Equipment on top of a robot plugs in through an opening in the deck. This part holds the two sockets below it.

Datum: the opening's centre, x rearward, at the height of the supports' tops, 9 mm under the deck.
- Deck opening: 33 mm along x, 62 mm across.
- Supports: four M4 threaded pillars at x = 19 and 67, 57 mm either side.
- Two sockets with 16 mm threads, 20 mm flanges on top and nuts below, at x = −6, 15 mm either side.
- A foam seal 49 × 78 mm, centred on the opening, stands on this part and must find 7 mm to the deck.
- A frame lip starts at x = 80.
- Load: 50 N when a plug is pushed in.
- Visible through the opening. 200 a year.

The seal fixes the thickness: 9 mm to the deck less 7 mm for the foam leaves 2 mm. So this is a flat plate of 2 mm 5052, cut by laser and tumbled, which takes off the burr and gives an even bright face where it shows through the deck.

The sockets lie ahead of all four pillars, so the plate's front end is a shelf. A push of 50 N acts 25 mm from the front pair and bends the plate with 1.25 N m. Across the two holes there, 120 mm of width remains: about 16 MPa on average. No folded edge is needed.

I make it 102 × 130 mm. The front edge reaches 1.5 mm past the seal, so the foam stands on metal all round, and the rear edge stays 4 mm short of the frame's lip. Holes of 5 mm for the M4 screws let the sockets be centred under the opening; the socket holes are 16.2 mm.

The model, in CadQuery:

```python
"""Socket plate, drawn where it stands in the robot: the brief's datum is at x = 155, y = 0, z = 162."""

import cadquery as cq

T = 3
SHELF_Z = 122  # underside of the frame's sheet below the pillars
DRIVER_X = 198
DRIVER_FOOT = 2
DRIVER_HOLES = (48, 114)
DRIVER_Z = SHELF_Z + T
PILLAR_L, PLATE, PLATE_X, PAYLOAD_SOCKET_X, PAYLOAD_SOCKET_Y = 35, (102, 130, 2), 180, 149, 15
PLATE_Z = DRIVER_Z + DRIVER_FOOT + PILLAR_L
GX_HOLE = 16.2
SIDES = ENDS = (-1, 1)  # left, right; front, rear


def four(x, y):
    return [(e * x, s * y) for s in SIDES for e in ENDS]


def about(centre, x, y):
    return [(centre[0] + u, centre[1] + v) for u, v in four(x / 2, y / 2)]


DRIVER_POSTS = about((DRIVER_X, 0), *DRIVER_HOLES)

plate = (
    cq.Workplane("XY", origin=(0, 0, PLATE_Z))
    .center(PLATE_X, 0)
    .rect(*PLATE[:2])
    .extrude(PLATE[2])
    .edges("|Z")
    .fillet(6)
)
holes = (
    cq.Workplane("XY", origin=(0, 0, PLATE_Z))
    .pushPoints(DRIVER_POSTS)
    .circle(5 / 2)
    .pushPoints([(PAYLOAD_SOCKET_X, s * PAYLOAD_SOCKET_Y) for s in SIDES])
    .circle(GX_HOLE / 2)
    .extrude(PLATE[2])
)

result = plate.cut(holes)
```
